Rain must stay out of a belt-worn electronics case, between its printed rim and a flat 3 mm aluminium lid. The lid comes off for service. Ten a year.

From the case's centre line, x across and y up:
- The case is an upturned T: 246 mm wide from y = -72 to -45, then 80 mm wide up to y = 69. Its wall is 3 mm thick.
- M3 lid screws stand at (±35.5, 64.5), (±35.5, -67.5), (±104, -67.5) and (±104, -49.5).
- Each screw has a boss 8.6 mm across that merges with the wall. On it a stop, 6 mm across, rises 1 mm above the rim, and the lid comes down on these stops.
- A printed rim is not perfectly flat, and the lid must not bow between screws.

Along the sides of the T's stem more than 100 mm lie between screws. A firm rubber would lift the lid there, so the seal is soft foam. Its cells must be closed: open ones, squeezed only by a third, would let the rain soak through.

The stops fix the gap at 1 mm whatever the screws' torque. A 1.5 mm sheet is then squeezed by a third, enough to follow an uneven printed rim without being crushed flat.

In plan the gasket uses all the land there is: a band 3 mm wide on the wall, swelling to 8.6 mm on each boss. Holes of 6.2 mm pass over the stops with 0.1 mm to spare all round, and leave a ring of 1.2 mm about each, so water that creeps down a screw doesn't reach the inside. It is cut from sheet in one piece, because every joint would be a place to leak.

The part in build123d (millimetres):

```python
"""Controller gasket."""

from functools import cache
from build123d import *

LEFT, RIGHT = 1, -1
SIDES = (LEFT, RIGHT)
GASKET_T = 1.5
GASKET_STOP_D = 6
CASE_W = 246
CASE_Y = -72
CASE_WALL = 3
TOWER_W = 80
SHELF_Y = -45
TOWER_TOP = 69
LID_SCREWS, LID_POST_D = ((35.5, 64.5), (35.5, -67.5), (104, -67.5), (104, -49.5)), 9
LID_POSTS = [(s * x, y) for s in SIDES for x, y in LID_SCREWS]


def outline(*corners):
    """A face through corners (x, y) or (x, y, radius)."""
    face = Face(Wire.make_polygon([c[:2] for c in corners]))
    for c in corners:
        if len(c) > 2 and c[2]:
            face = face.fillet_2d(c[2], [face.vertices().sort_by_distance(c[:2])[0]])
    return face if face.normal_at().Z > 0 else -face


def disc(d, at=(0, 0)):
    return Face(Wire.make_circle(d / 2, Plane((*at, 0))))


def slab(shape, z0, z1, mode=Mode.ADD, on=Plane.XY):
    extrude([on.offset(z0) * face for face in shape.faces()], amount=z1 - z0, dir=on.z_dir, mode=mode)


def posts(points, d, z0, z1, mode=Mode.ADD, on=Plane.XY):
    with Locations(*[on * Pos(x, y, (z0 + z1) / 2) for x, y in points]):
        Cylinder(d / 2, abs(z1 - z0), mode=mode)


def holes(points, d, z0, z1, on=Plane.XY):
    posts(points, d, z0, z1, Mode.SUBTRACT, on)


def case_outline(wall=0):
    half, tower, low, shelf, top = CASE_W / 2 - wall, TOWER_W / 2 - wall, CASE_Y + wall, SHELF_Y - wall, TOWER_TOP - wall
    return outline(*[(s * x, y, r) for s in SIDES for x, y, r in ((half, low, 3), (half, shelf, 0), (tower, shelf, 0), (tower, top, 3))[::s]])


def inner_room(inside, lid_posts):
    return (inside - [disc(LID_POST_D - 0.4, at) for at in lid_posts]).faces().sort_by(SortBy.AREA)[-1]


def lid_gasket(shape, lid_posts):
    with BuildPart() as gasket:
        slab(shape() - inner_room(shape(CASE_WALL), lid_posts), 0, GASKET_T)
        holes(lid_posts, GASKET_STOP_D + 0.2, 0, GASKET_T)
    return gasket.part


@cache
def make_controller_gasket():
    return lid_gasket(case_outline, LID_POSTS)


result = make_controller_gasket()
```
